Two rollers in a robot's floating brush head need a housing that throws their dirt rearward into a bin.

Places are (y, z) from the front roller's axis, y to the rear; x is from the robot's middle. The front roller sweeps 27.4 mm in diameter. The rear one sweeps 52 mm, at (42, 11). End cheeks stand at x -85.5 and 94. Each brings 2.2 mm screws at (-12.5, 15) and (55, 41.3), and 2 mm dowels, 2.5 mm long, at (-12.5, 11) and (46, 41.3). A motor 27.7 mm in diameter reaches 38 mm inward from the cheek at x -85.5, at (2, 31).

The head's front rests, with about 3 N at most, on tabs at x ±62 to 85. Their tops are at z -3 and reach back to y -17.5. The bay wall ahead is at y -21.5, with reliefs to y -22.8 at x ±64 to 83. The head tips 5.5° about trunnions at its rear, at (62, 15), which can rise 5 mm, and it must not slip off the tabs. 50,000 a year.

The housing follows the rollers: arcs of 14.8 and 27.2 mm radius leave 1.1 and 1.2 mm round them. It is open below and to the rear, where the dirt leaves.

It is moulded in ABS with a wall of 1.8 mm. That is set by the motor, which then clears the roof over the front roller by 0.55 mm. The valley between the arcs and the root of the front lip are rounded with 0.9 mm.

Thickened lugs at both ends take the cheeks' screws and dowels. These holes lie across the mould's opening, so each end needs a slide.

The front lip is 2 mm thick and lies only 1.5 mm deep on the tabs. Two tongues, 15 mm wide, reach 1.5 mm further forward, and enter the reliefs as the head tips. They double the hold, so the lip stays on its tabs when the rear is up.

CAD program (CadQuery, mm):

```python
"""Hood, drawn in its place in the robot: the front roller's axis, from which the brief measures, lies at y 8, z 15."""

import math
import cadquery as cq

WALL = 2
THIN = 1.8
DRAFT = 0.6
BIG, SMALL = 2.9, 2.2  # tapping screws
PILOT = {BIG: 2.3, SMALL: 1.75}
FLOOR = 10
COVER_TAB = (62, 85)
HEAD_Y = (-11, 75)
TONGUE_X = (COVER_TAB[0] + 4, COVER_TAB[1] - 4)
TONGUE_L = 1.5
HOOD_X = (-85.5, 94)
BEATER = (8, 15)
BEATER_R = 13.7
BRUSH = (50, 26)
BRUSH_R = 26
HOOD_LUGS = [(-4.5, 30), (63, 56.3)]
HOOD_DOWELS = [(-4.5, 26), (54, 56.3)]
DOWEL_D = 2
DOWEL_L = 2.5


def block(x0, x1, y0, y1, z0, z1, draft=0):
    """A block that narrows from z0 toward z1 by the draft."""
    return (
        cq.Workplane("XY", origin=((x0 + x1) / 2, (y0 + y1) / 2, z0))
        .rect(x1 - x0, y1 - y0)
        .extrude(z1 - z0, taper=draft)
    )


def hood_room(x0, x1, by=0):
    """The room that the rollers run in, open below and toward the bin."""
    small, large = BEATER_R + 1.1 + by, BRUSH_R + 1.2 + by

    def on_circle(center, r, angle):
        return center[0] + r * math.cos(angle), center[1] + r * math.sin(angle)

    valley = math.pi - math.asin((BEATER[1] + small - BRUSH[1]) / large)
    return (
        cq.Workplane("YZ", origin=(x0, 0, 0))
        .moveTo(BEATER[0] - small, 0)
        .lineTo(90, 0)
        .lineTo(90, BRUSH[1] + large)
        .lineTo(BRUSH[0], BRUSH[1] + large)
        .threePointArc(on_circle(BRUSH, large, (math.pi / 2 + valley) / 2), on_circle(BRUSH, large, valley))
        .lineTo(BEATER[0], BEATER[1] + small)
        .threePointArc(on_circle(BEATER, small, 0.75 * math.pi), (BEATER[0] - small, BEATER[1]))
        .close()
        .extrude(x1 - x0)
    )


def hood_pilots(side):
    """Holes in the hood's end, for the screws and the cheek's dowels."""
    plane = cq.Workplane("YZ", origin=(HOOD_X[side > 0] + side, 0, 0))
    screws = plane.pushPoints(HOOD_LUGS).circle(PILOT[SMALL] / 2).extrude(-side * 7.5)
    dowels = plane.pushPoints(HOOD_DOWELS).circle((DOWEL_D + 0.1) / 2).extrude(-side * (DOWEL_L + 1.4))
    return screws, dowels


def make_hood():
    lip = FLOOR + WALL
    hood = (
        hood_room(*HOOD_X, THIN)
        .union(block(*HOOD_X, HEAD_Y[0], 0, lip, lip + WALL))
        .intersect(block(HOOD_X[0] - 1, HOOD_X[1] + 1, -20, 71, lip, 70))
    )

    # the root of the lip, and the valley between the rollers
    middle = sum(HOOD_X) / 2
    root = cq.selectors.NearestToPointSelector((middle, BEATER[0] - BEATER_R - 3, lip + WALL))
    valley = cq.selectors.NearestToPointSelector((middle, BEATER[0] + BEATER_R, BEATER[1] + BEATER_R + 3))
    hood = hood.edges("|X").edges(root + valley).fillet(THIN / 2)

    for x0, x1 in (TONGUE_X, (-TONGUE_X[1], -TONGUE_X[0])):
        hood = hood.union(block(x0, x1, HEAD_Y[0] - TONGUE_L, HEAD_Y[0] + 1, lip, lip + WALL))

    for y, z in HOOD_LUGS:
        for x0, x1 in ((HOOD_X[0], HOOD_X[0] + 7.5), (HOOD_X[1] - 7.5, HOOD_X[1])):
            hood = hood.union(block(x0, x1, y - 2.5, y + 2.5, z - 12, z + 2.4, DRAFT))
    y, z = HOOD_DOWELS[1]
    for x0, x1 in ((HOOD_X[0], HOOD_X[0] + 4.2), (HOOD_X[1] - 4.2, HOOD_X[1])):
        hood = hood.union(block(x0, x1, y - 2.3, y + 2.3, z - 6, z + 2.3, DRAFT))

    hood = hood.cut(hood_room(HOOD_X[0] - 1, HOOD_X[1] + 1))
    for side in (1, -1):
        for holes in hood_pilots(side):
            hood = hood.cut(holes)
    return hood


result = make_hood()
```
